Used photoresist runs by gravity from the sump of a spin coater's bowl to a hose at the rear of the machine. This pipe makes the connection. Datum: the centre of the outlet hole, at the upper face of the sump's floor.
- Sump: flat stainless sheet with an 18 mm hole. No liquid may stand around the outlet.
- Hose stub: stainless, 15 mm bore. It begins 147 mm to the rear and 75.1 mm down, and its axis falls 3° toward the rear.
- The liquid must fall all the way, since resist left standing dries and blocks the bore.
- Room: 15 mm to each side of the hole's centre, between a motor and a drip gutter; nothing lower than 84 mm down until 46 mm to the rear. Under the gutter a round flange, 74 mm across and centred 38 mm beside the hole's centre, rises to 74 mm down; its four screw heads, 8.5 mm across and at 45° on a radius of 31 mm, rise to 69 mm down.
- The pull of the hose is taken elsewhere, so the pipe bears only its own weight.
- Photoresist, acetone and PGMEA, 18 to 25 °C.
- 120 pieces a year.

Resist that stands in a pipe dries there, so the line has no level stretch and no step. The pipe drops 19 mm, turns through 87° instead of a right angle, and runs on at a fall of 3°. Over the last 99 mm that lowers it by 99 × tan 3° = 5.2 mm and brings it into line with the hose stub.

It is 304 tube, 18 mm outside with a 1.5 mm wall. The 15 mm bore equals the stub's, so there is no ledge at the joint. The steel stands the solvents and welds to sump and stub. The upper end lies level with the sump's floor; a pipe standing proud would hold back a puddle.

One bend of 51 mm radius is all the shaping. The outer side of the tube stretches by 9 / 51 = 18%, and annealed 304 takes about 40%. The pipe stays in one upright plane, which leaves 6 mm to the motor and to the gutter. The bend passes the flange under the gutter, and its screw heads, with more than 4 mm to spare.

The model, in FreeCAD:

```python
"""Drain pipe."""

import math
import FreeCAD as App
import Part
from FreeCAD import Vector

DEPTH = 326
AXIS_Y = DEPTH / 2
SUMP_Z = 188
PIPE_WALL = 1.5
DRAIN_D = 18
OUTLET_Z = 118
OUTLET_PROUD = 34
STUB_L = 50
DRAIN_BEND_R = 51
DRAIN_BEND = 87


def outlet_path(top, radius, bend):
    """An outlet pipe's centre line in y and z, from its mouth: start, middle and end of the bend, and the end that takes the stub."""
    drop, turn = top - OUTLET_Z - radius, math.radians(bend)
    arc = [(radius * (1 - math.cos(a)), -drop - radius * math.sin(a)) for a in (0, turn / 2, turn)]
    reach = DEPTH + OUTLET_PROUD - STUB_L - AXIS_Y
    return [*arc, (reach, arc[2][1] - (reach - arc[2][0]) * math.tan(math.pi / 2 - turn))]


DRAIN_PATH = outlet_path(SUMP_Z, DRAIN_BEND_R, DRAIN_BEND)
diameter = DRAIN_D
path = [Vector(0, y, z) for y, z in DRAIN_PATH]

spine = Part.Wire([
    Part.LineSegment(Vector(0, 0, 0), path[0]).toShape(),
    Part.Arc(*path[:3]).toShape(),
    Part.LineSegment(*path[2:]).toShape(),
])


def sweep(radius):
    """A solid round bar along the centre line."""
    profile = Part.Wire([Part.makeCircle(radius)])
    return spine.makePipeShell([profile], True, False)


pipe = sweep(diameter / 2).cut(sweep(diameter / 2 - PIPE_WALL))

result = pipe
Part.show(result)
```
